A reference sphere and a bar of spare styli stand on a measuring table. This is the lowest piece of their stand.

- Foot: it stands on the granite over an M8 thread, 20 mm deep, in a glued-in insert of stainless 303 whose mouth lies 0.5 mm below the surface.
- Top: about 100 mm above the table it takes a 14 mm round stem with an M8 stud 12 mm long.
- The sphere's centre ends up 211 mm above the table. It must not shift when the probe touches it.
- Users move the stand to other threads, so it must come off and go on tight without special tools.
- Coolant reaches it. 120 a year.

What keeps the sphere still is a broad foot pulled hard onto the stone. The post is 24 mm across, and its M8 stud, 16 mm long, pulls that foot down. The first 3 mm of the stud are relieved to 6 mm, so the thread never stops the foot from seating.

A smooth round post can't be gripped well by hand. A 6 mm hole straight through it, 60 mm above the table, takes a thin bar or a 5 mm hexagon key as a lever.

Over the top 8 mm the post tapers to 16 mm, just wider than the stem it carries. The M8 thread there is 14 mm deep, so the 12 mm stud doesn't bottom.

Stainless 303 stands bare in coolant and turns well. But the insert is of the same steel, and two such threads can seize when they are tightened dry. So the stud gets a film of anti-seize grease before it first goes in, and a new one whenever it has been wiped clean. The top is turned and tapped first, then the stud end, and the cross hole is drilled in a jig.

The part in build123d (millimetres):

```python
"""Sphere post. It screws into a table insert, and is tightened with a bar through its cross hole."""

from build123d import *

POST_D = 24
POST_H = 100
STEM_D = 14
STEM_STUD = 12
TOMMY_D = 6
TOMMY_Z = 60
PITCH = {3: 0.5, 4: 0.7, 5: 0.8, 6: 1, 8: 1.25, 10: 1.5, 16: 2, 20: 2.5}
X = Vector(1, 0, 0)
Z = Vector(0, 0, 1)
STANDING = (Align.CENTER, Align.CENTER, Align.MIN)
CUT = Mode.SUBTRACT


def on(x, y, z, up=Z, along=None):
    """A place whose own z points up, and whose own x points along (level, if left out)."""
    return Location(Plane((x, y, z), x_dir=along or (X if up.Z else Z.cross(up)), z_dir=up))


def rod(d, z0, z1, places=(Pos(),), mode=Mode.ADD):
    """Cylinders from z0 to z1 along the axes of places."""
    with Locations(*[p * Pos(0, 0, z0) for p in places]):
        Cylinder(d / 2, z1 - z0, align=STANDING, mode=mode)


def sink(places, d, start, end):
    """Holes from start to end below each place."""
    rod(d, -end, -start, places, CUT)


def tap(places, d, start, end, pitch=None):
    """Threads to that depth, with the tapping drill three pitches deeper."""
    pitch = pitch or PITCH[d]
    sink(places, d, start, end)
    sink(places, d - pitch, end, end + 3 * pitch)


def sketch(plane, *corners, radius=0, grow=0):
    """A polygon, moved outward by grow and then rounded."""
    with BuildSketch(plane) as s:
        Polygon(*corners, align=None)
        if grow:
            offset(amount=grow, kind=Kind.INTERSECTION)
        if radius:
            fillet(s.vertices(), radius)
    return s.sketch


def turn(*corners, mode=Mode.ADD):
    """Revolves a profile of (radius, z) about z."""
    revolve(sketch(Plane.XZ, *corners), Axis.Z, mode=mode)


def on_stud(length):
    """Corners (radius, z) of an M8 stud under z = 0, with its run-out."""
    return (0, -length), (3, -length), (4, 1 - length), (4, -3), (3, -3), (3, 0)


TOMMY_HOLE = on(POST_D / 2, 0, TOMMY_Z, X)

r, top = POST_D / 2, STEM_D / 2 + 1
with BuildPart() as p:
    turn(*on_stud(16), (r - 0.5, 0), (r, 0.5), (r, POST_H - 2 * (r - top)), (top, POST_H), (0, POST_H))
    tap([Pos(0, 0, POST_H)], 8, 0, STEM_STUD + 2)
    sink([TOMMY_HOLE], TOMMY_D, 0, POST_D)

result = p.part
```
